Front flange of an air-bent arm (8.5 bar): it carries motor and camera. z runs forward from its rear face, y toward the camera.

Chain: 4 mm pin along x at y 7.5, z -10, held here; link 10.9 wide, its rib 4.2 behind the pin, stopping at 0 and 22.5 degrees. Rubber tube 33 x 27: clamped from z 5 to 13 by a 35 mm ferrule.

Motor: 24.95 mm barrel, rear end at z 21, sealed by an O-ring; two 3 x 16 shoulder screws, M2.5, cross it at x ±12.7, z 31. Its 8 mm air hose, at 10 bar, arrives at (-1.2, -2.8), a 2.5 mm lead at (3.6, 1.5). Cleaning air comes along the barrel's top to z 42.

Camera 5 x 5 x 12, with a 15.8 x 7.2 lamp board and window.

Keep inside a 44 mm circle centred at y 2.5. Knocks: 100 N at z 101. Wet. 120 a year.

The camera must sit close over the motor, and that stack sets the shape: 12.5 mm of motor bore, a 1.1 mm wall and half the 7.4 mm window recess put the lens at y 17.3. The crown above reaches 23.5 mm. Below, the body is a 35 mm round.

I turn it from annealed 17-4PH stainless bar, then mill the crown, the camera's pocket and the rear fork, so the fork needs no joint to carry the 100 N knock. The fork's 3 mm cheeks hold the pin and carry both stops, and the curl stop sets the steel. At full curl a 100 N knock, 111 mm from the pin, puts 11.1 N m on bevels with at most 3.2 mm of lever: about 640 MPa on average, where 304 yields near 210. So the milled flange is aged for an hour at 480 °C (H900), to a yield of 1170 MPa, 1.8 times that pressure. Ageing shrinks the 25 mm motor bore by about 0.01 mm, out of the barrel's 0.05 mm of play. The link's rib takes the same pressure, so I ask its designer for the same steel and ageing, with silicone grease on the pin, which spares the rubber tube. Two ridges of 28.6 mm bite into the tube.

The motor's bore starts at z 21; the floor behind it holds the potted hose. The cross screws' holes cut the bore's side, so their shanks can lock the barrel. The lead's hole slants at 32.5 degrees, over the motor's seat and into the camera's pocket. A 0.8 mm groove in the bore breaks into the window recess as a slit, and blows the cleaning air across the panes.

The part in FreeCAD (millimetres):

```python
"""Camera block, of 17-4PH stainless steel, aged to H900 after milling."""

import math
import FreeCAD as App
import Part
from FreeCAD import Vector

X, Y, Z = Vector(1, 0, 0), Vector(0, 1, 0), Vector(0, 0, 1)
ORIGIN = Vector(0, 0, 0)
SIDES = (-1, 1)
THIN = 1.52
THREADS = {  # major diameter, pitch, tap drill; G threads to ISO 228
    "M2.5": (2.5, 0.45, 2.05), "M3": (3, 0.5, 2.5), "M4": (4, 0.7, 3.3), "M5": (5, 0.8, 4.2), "M6": (6, 1, 5), "M8": (8, 1.25, 6.8),
    "M10": (10, 1.5, 8.5), "M8x1": (8, 1, 7), "M10x0.75": (10, 0.75, 9.25), "M12x0.75": (12, 0.75, 11.2), "M12x1.5": (12, 1.5, 10.5), "M16x1": (16, 1, 15), "M20x1": (20, 1, 19), "M22x1": (22, 1, 21),
    "1/4-20": (6.35, 1.27, 5.1), "G1/8": (9.728, 0.907, 8.8), "G1/4": (13.157, 1.337, 11.8), "G3/8": (16.662, 1.337, 15.5), "G1/2": (20.955, 1.814, 19)}
SEAL_GROOVE = 2
SEAL_DEPTH = 1.2


def polar(radius, degrees):
    return radius * math.cos(math.radians(degrees)), radius * math.sin(math.radians(degrees))


def tan(degrees):
    return math.tan(math.radians(degrees))


def hole(at, along, d, depth, **more):
    """A drilled hole; depth is that of the full diameter."""
    return {"at": Vector(at), "along": Vector(along).normalize(), "d": d, "depth": depth, **more}


def tapped(at, along, size, thread, depth=None):
    """A tapped hole, drilled three pitches deeper than its thread unless a depth is given."""
    major, pitch, core = THREADS[size]
    return hole(at, along, core, depth or round(thread + 3 * pitch, 1), tap=major, tap_depth=thread)


def groove(d, root, start, width):
    """Four corners of a turned groove, as (diameter, z)."""
    return [(d, start), (root, start), (root, start + width), (d, start + width)]


HEAD_D = 42
OFFSET = 2.5  # the circle that the block must keep inside is centred this far above the motor's axis
ARM_BORE = 27
FERRULE_D = 35
RIDGE_D = 28.6
RIDGES_L = 5
FREE_D = 26.6
SPIGOT = 13
BLOCK_RIDGES = 6
_flange = ARM_BORE - 0.05
_ridges = lambda before, z, after: [(before, z), (RIDGE_D, z), *groove(RIDGE_D, _flange, z + 1, RIDGES_L - 2), (RIDGE_D, z + RIDGES_L), (after, z + RIDGES_L)]
MOTOR_LINE = (-1.2, -2.8)
CAMERA_LINE = (3.6, 1.5)
AIR_HOSE_D = 8
POTTED = 10
LEAD_HOLE = 3.2
NIPPLE_D = 6
CHAIN_Y = 7.5
CHAIN_LEAD = 10
CHAIN_W = 17
CHEEK = 3
CHAIN_HEEL = 15.5
BEND_STEP = 22.5
LINK_END = 4.2  # from the pin to the cheeks' ends and the link's rib: the heel butts there when the arm is straight, and a bevel at the full curl
FORK_GAP = CHAIN_W - 2 * CHEEK
FORK_L = CHAIN_LEAD + LINK_END
CHAIN_PIN_D = 4
BLOCK_PIN_HOLE = hole((CHAIN_W / 2, CHAIN_Y, -CHAIN_LEAD), -X, CHAIN_PIN_D - 0.2, CHAIN_W, ream=CHAIN_PIN_D - 0.02)
BLOCK_L = 44
CROWN_R, CROWN_FLANK, CROWN_RAMP, BLOCK_CHAMFER = HEAD_D / 2 + OFFSET, 31, 8, 1
MOTOR_D, MOTOR_SEAT, MOTOR_SEAL = 25, 21, 2
BLOCK_OUT = [(FREE_D, 0), *_ridges(FREE_D, BLOCK_RIDGES, _flange), (_flange, SPIGOT), (FERRULE_D + 1, SPIGOT), (2 * CROWN_R, SPIGOT + CROWN_RAMP), (2 * CROWN_R, BLOCK_L, BLOCK_CHAMFER)]
CAMERA_Y, WINDOW, WINDOW_DEPTH, CAMERA_ROOM, CAMERA_DEPTH = 17.3, (16, 7.4), 6, (11, 5.6), 21
LENS_L = 2.2
SLIT_D, SLIT_W, SLIT_Z = 30, 0.8, round(BLOCK_L - WINDOW_DEPTH + LENS_L + THIN, 1)
BLOCK_IN = [(MOTOR_D, MOTOR_SEAT), *groove(MOTOR_D, MOTOR_D + 2 * SEAL_DEPTH, MOTOR_SEAT + MOTOR_SEAL, SEAL_GROOVE), *groove(MOTOR_D, SLIT_D, SLIT_Z, SLIT_W), (MOTOR_D, BLOCK_L, 0.3)]
MOTOR_SCREW_X = 12.7
MOTOR_SCREW_Y = 9
MOTOR_SCREW_Z = 31
SHANK_D = 3
SHANK_L = 16
BLOCK_HOLES = [hole((*MOTOR_LINE, 0), Z, NIPPLE_D + 0.1, MOTOR_SEAT), hole((*MOTOR_LINE, 0), Z, AIR_HOSE_D + 0.1, POTTED + 1)]
LEAD_SLANT = 32.5  # the lead's hole passes over the motor's seat, and goes right through the floor of the camera's pocket
LEAD_REACH = (BLOCK_L - CAMERA_DEPTH) / math.cos(math.radians(LEAD_SLANT))
BLOCK_LEAD_HOLE = hole((*CAMERA_LINE, 0), (0, tan(LEAD_SLANT), 1), LEAD_HOLE, round(LEAD_REACH + 2.2, 1), lead=1.5)
_shank_end = MOTOR_SCREW_Y - SHANK_L - 0.3
MOTOR_SCREW_HOLES = [h for s in SIDES for h in (
    hole((MOTOR_SCREW_X * s, CROWN_R, MOTOR_SCREW_Z), -Y, SHANK_D + 0.1, CROWN_R - _shank_end, counterbore=(5, CROWN_R - MOTOR_SCREW_Y)),
    tapped((MOTOR_SCREW_X * s, _shank_end, MOTOR_SCREW_Z), -Y, "M2.5", 6.5, 6.5))]


def broken(chain, inward=1):
    """A turned outline of (diameter, z) with the chamfers that a third number asks for; inward is -1 for a bore."""
    corners = [Vector(p[0] / 2, 0, p[1]) for p in chain]
    corners = [corners[0] - X * inward, *corners, corners[-1] - X * inward]
    out = []
    for before, here, after, point in zip(corners, corners[1:], corners[2:], chain):
        cut = [here + (other - here).normalize() * point[2] for other in (before, after)] if len(point) > 2 else [here]
        out += [(round(2 * p.x, 4), round(p.z, 4)) for p in cut]
    return out


def half_section(outside):
    """The face that is revolved about z: between an outside and the axis."""
    inner = [(0, outside[-1][1]), (0, outside[0][1])]
    points = [Vector(d / 2, 0, z) for d, z in broken(outside) + inner]
    return Part.Face(Part.makePolygon(points + points[:1]))


def drilled(holes):
    """The room of each hole, with its drill point; threads are plain, at the major diameter."""
    cutters = []
    for h in holes:
        d, top = h.get("ream", h["d"]), -h.get("lead", 0)
        if "tap" in h:
            mouth = [(h["tap"], top), (h["tap"], h["tap_depth"])] + [(d, h["tap_depth"])] * (h["depth"] > h["tap_depth"])
        elif "counterbore" in h:
            mouth = [(h["counterbore"][0], top), h["counterbore"], (d, h["counterbore"][1])]
        else:
            mouth = [(d, top)]
        section = half_section([*mouth, (d, h["depth"]), (0.01, h["depth"] + 0.3 * d)])
        cutter = section.revolve(ORIGIN, Z, 360)
        cutter.Placement = App.Placement(h["at"], App.Rotation(Z, h["along"]))
        cutters.append(cutter)
    return cutters


def plate_end(pin, way, top):
    """The corners of a cheek's end beyond the pin, from its heel to the top of its bevel."""
    x, y = polar(LINK_END, BEND_STEP)
    corners = [(LINK_END, -CHAIN_HEEL), (LINK_END, 0), (x, y), (x - (top - y) * tan(BEND_STEP), top)]
    return [(pin + x * way, y) for x, y in corners]


def make_fork():
    """Two cheeks that stand on z = 0 and take the chain's outer pin. Their backs are the flange's turned face."""
    top = FREE_D / 2 - CHAIN_Y
    corners = [*plate_end(CHAIN_LEAD, 1, top), (0, top), (0, -CHAIN_HEEL)]
    points = [Vector(-CHAIN_W / 2, CHAIN_Y + y, z) for z, y in corners]
    fork = Part.Face(Part.makePolygon(points + points[:1])).extrude(X * CHAIN_W)
    fork = fork.cut(Part.makeBox(FORK_GAP, FREE_D, FORK_L, Vector(-FORK_GAP / 2, -FREE_D / 2, 0)))
    return fork.common(Part.makeCylinder(FREE_D / 2, FORK_L))


def crown_outline():
    """The camera block from the front: round below, with two flanks that rise to the camera."""
    x, y = polar(FERRULE_D / 2, CROWN_FLANK)
    top = CROWN_R + 2
    peak = x - (top - y) * tan(CROWN_FLANK)
    right, left = Vector(x, y, 0), Vector(-x, y, 0)
    arc = Part.Arc(right, Vector(0, -FERRULE_D / 2, 0), left).toShape()
    flanks = Part.makePolygon([left, Vector(-peak, top, 0), Vector(peak, top, 0), right])
    return Part.Face(Part.Wire([arc, *flanks.Edges]))


def camera_slot(length, width, depth):
    """The room of a slot with round ends, sunk into the block's front at the camera."""
    r = width / 2
    x = length / 2 - r
    a, b, c, d = Vector(-x, -r, 0), Vector(x, -r, 0), Vector(x, r, 0), Vector(-x, r, 0)
    outline = Part.Wire([
        Part.LineSegment(a, b).toShape(),
        Part.Arc(b, Vector(x + r, 0, 0), c).toShape(),
        Part.LineSegment(c, d).toShape(),
        Part.Arc(d, Vector(-x - r, 0, 0), a).toShape()])
    return Part.Face(outline).extrude(Z * -depth).translated(Vector(0, CAMERA_Y, BLOCK_L))


fork = make_fork()
block = crown_outline().extrude(Z * BLOCK_L)
block = block.makeChamfer(BLOCK_CHAMFER, [e for e in block.Edges if e.BoundBox.ZMin > BLOCK_L - 0.1])
block = block.common(half_section(BLOCK_OUT).revolve(ORIGIN, Z, 360))
block = block.cut(half_section(broken(BLOCK_IN, -1)).revolve(ORIGIN, Z, 360))
for size, depth in ((WINDOW, WINDOW_DEPTH), (CAMERA_ROOM, CAMERA_DEPTH)):
    block = block.cut(camera_slot(*size, depth))
block = block.fuse(fork.rotated(ORIGIN, Y, 180)).removeSplitter()
for cutter in drilled([*BLOCK_HOLES, BLOCK_LEAD_HOLE, *MOTOR_SCREW_HOLES, BLOCK_PIN_HOLE]):
    block = block.cut(cutter)

result = block.removeSplitter()
Part.show(result)
```
